A small pawl keeps the vacuum valve of a glass lifter from being pushed shut by accident. It needs a pivot, and that is your part.

The pivot stands on the front of a 4 mm steel web; take that face as zero. The pawl is 5 mm thick and must swing freely with its middle 22 mm out, level with the valve's handle. The handle is a 14 mm rod, running parallel to the web, and its surface passes 8 mm from the pivot's axis. The holes in pawl and web will follow your diameters. Behind the web a rubber cup moves close by, so nothing may stand out there.

A push of 200 N on the handle goes through the pawl into the pivot, square to its axis. The web is painted with the pivot in place. The pawl must come off for repair. Quantity: 400 a year, for outdoor use.

The post is a cantilever, 22 mm from web to load: 200 N × 22 mm = 4.4 N m. Even if only its 8 mm pilot carried that, the stress would be 88 MPa, so weldable S235 is enough.

The pilot is 3 mm long in a 4 mm web. It centres the post, and the 1 mm left at the back is filled by a plug weld that can be dressed flush, clear of the rubber cup.

A 12 mm foot, 19.5 mm long, rests on the web and sets the pawl's height: 19.5 plus half of 5 mm makes 22. At 6 mm radius it clears the handle by 2 mm.

The pawl turns on a 6.94 mm journal, 5.5 mm long, which leaves it 0.5 mm of end play. A 6 mm groove beyond it takes an E-clip, so the pawl comes off without touching the weld. All of it is turned from one bar.

Journal, groove and the tip beyond must be masked when the web is painted, and greased afterwards against rust. A coat of 0.08 mm would thicken journal and tip, over which the pawl must slide, to 7.1 mm and narrow the 0.75 mm groove to 0.59 mm, too tight for the 0.7 mm clip.

The model, in build123d:

```python
"""Pawl post. z runs outward from the pawl's seat, so the web's front lies at z = -19.5.
WEB_Y, LINE_Y and PAWL_Y count from the web's back, negative toward the front."""

from build123d import *

CLIP_GROOVE = {6: 0.75, 8: 1.05}  # DIN 6799: diameter and width
CHANNEL_T = 4
WEB_Y = -CHANNEL_T
LINE_Y = -26  # middle of handle and pawl
PAWL_T = 5
PAWL_Y = LINE_Y + PAWL_T / 2
PAWL_POST_D, PAWL_POST_PILOT, PAWL_GRIP = 7, 8, PAWL_T + 0.5


def rod(d, z0, z1, mode=Mode.ADD):
    with Locations((0, 0, (z0 + z1) / 2)):
        Cylinder(d / 2, abs(z1 - z0), mode=mode)


def rims(part, *places):
    """The circular edges at each (diameter, z)."""
    circles = part.edges().filter_by(GeomType.CIRCLE)
    return [e for d, z in places for e in circles if abs(2 * e.radius - d) < 0.01 and abs(e.arc_center.Z - z) < 0.01]


def clipped_pin(d, grip, groove, head, high):
    """A headed pin with a groove for an E-clip."""
    d, end = d - 0.06, grip + 3.5
    with BuildPart() as pin:
        rod(head, -high, 0)
        rod(d, 0, grip)
        rod(groove, grip, end)
        rod(d, grip + CLIP_GROOVE[groove], end)
        chamfer(rims(pin, (d, end)), 0.4)
    return pin.part


foot = PAWL_Y - WEB_Y
with BuildPart() as post:
    add(clipped_pin(PAWL_POST_D, PAWL_GRIP, 6, 12, -foot))
    rod(PAWL_POST_PILOT, foot - CHANNEL_T + 1, foot)

result = post.part
```
